Design the deck of a racing quadcopter: it clamps four arms from above and carries the electronics and their guard. Positions are from the craft's centre, x forward, y left.

- Bolts from below, M3, end in this plate at (±29, ±4.6) and (±45, ±4.6). An arm must be replaceable without reaching the upper side.
- Four M3 screws at (±15.25, ±15.25) rise through it to hold the circuit boards. They must stand firm while boards are fitted. The lower board runs hot.
- Two guard plates stand on it from y = ±14.5 to ±21.5, between x = -82.5 and 57.5. They are open at the deck for the boards between x = ±28.6, and notched for the motor plugs. M3 screws pass up into them at (±34, ±18) and (-72, ±18).
- Motor plugs lie on the deck at x = ±45 and reach out to y = ±29.5.

Each arm lifts with 25 N at its tip. Make 300 a year, light and crash-tolerant.

Twelve screws need threads in a thin, light plate. I use 3 mm phenolic laminate, drilled and routed in one set-up, with twelve 4.2 mm holes for knurled steel nuts that press in from above. The nuts stay put when an arm bolt comes out, and they hold the board screws upright during assembly. The six guard screws get 3.4 mm clearance holes.

The outline follows what stands on it. It runs from x = -82.5 to a round front at 61, so there is plate under every foot of the guard, from its tail to its toe. It is 53 mm wide at the boards and swells to 66 mm at x = ±45, which puts 3.7 mm of plate beyond each motor plug and supports the arm further out. A 16 mm square opening vents the underside of the hot board.

CAD program (CadQuery, mm):

```python
"""Top plate."""

import cadquery as cq

PLATE_T = 3
ROOT_BOLTS = [(29, 4.6), (45, 4.6)]
TOP_OUTLINE = [(-82.5, 22, 1), (-56, 28, 4), (-52, 33.2, 4), (-36, 33.2, 5), (-28, 26.5, 6), (26, 26.5, 6), (33, 33.2, 5)]  # x, y, radius
TOP_NOSE, TOP_CHEEK = 61, (53.5, 33.2, 6)
TOP_VENT = 16  # under the speed controller
M3_CLEAR = 3.4
NUT_HOLE = 4.2
CAGE_IN, SIDE_T = 14.5, 7
SIDE_MID = CAGE_IN + SIDE_T / 2
FOOT_X = [34, -34, -72]
STACK = 30.5
CORNERS = {"front right": (1, -1), "rear right": (-1, -1), "rear left": (-1, 1), "front left": (1, 1)}


def four(x, y):
    return [(sx * x, sy * y) for sx, sy in CORNERS.values()]


def pair(x, y):
    return [(x, -y), (x, y)]


def round_corners(body, corners):
    for x, y, radius in corners:
        if radius:
            corner = cq.selectors.NearestToPointSelector((x, y, PLATE_T / 2))
            body = body.edges("|Z").edges(corner).fillet(radius)
    return body


ROOT_HOLES = [hole for bolt in ROOT_BOLTS for hole in four(*bolt)]
STACK_HOLES = four(STACK / 2, STACK / 2)
FOOT_HOLES = four(FOOT_X[0], SIDE_MID) + pair(FOOT_X[2], SIDE_MID)

left = TOP_OUTLINE + [TOP_CHEEK]
right = [(x, -y, r) for x, y, r in left]
corners = left[::-1] + right
outline = (
    cq.Workplane("XY")
    .polyline([corner[:2] for corner in corners])
    .threePointArc((TOP_NOSE, 0), left[-1][:2])
    .close()
    .extrude(PLATE_T)
)
vent = cq.Workplane("XY").rect(TOP_VENT, TOP_VENT).extrude(PLATE_T).edges("|Z").fillet(3)

plate = (
    round_corners(outline, corners)
    .cut(vent)
    .faces(">Z")
    .workplane(origin=(0, 0, PLATE_T))
    .pushPoints(STACK_HOLES + ROOT_HOLES)
    .hole(NUT_HOLE)
    .faces(">Z")
    .workplane(origin=(0, 0, PLATE_T))
    .pushPoints(FOOT_HOLES)
    .hole(M3_CLEAR)
)

result = plate
```
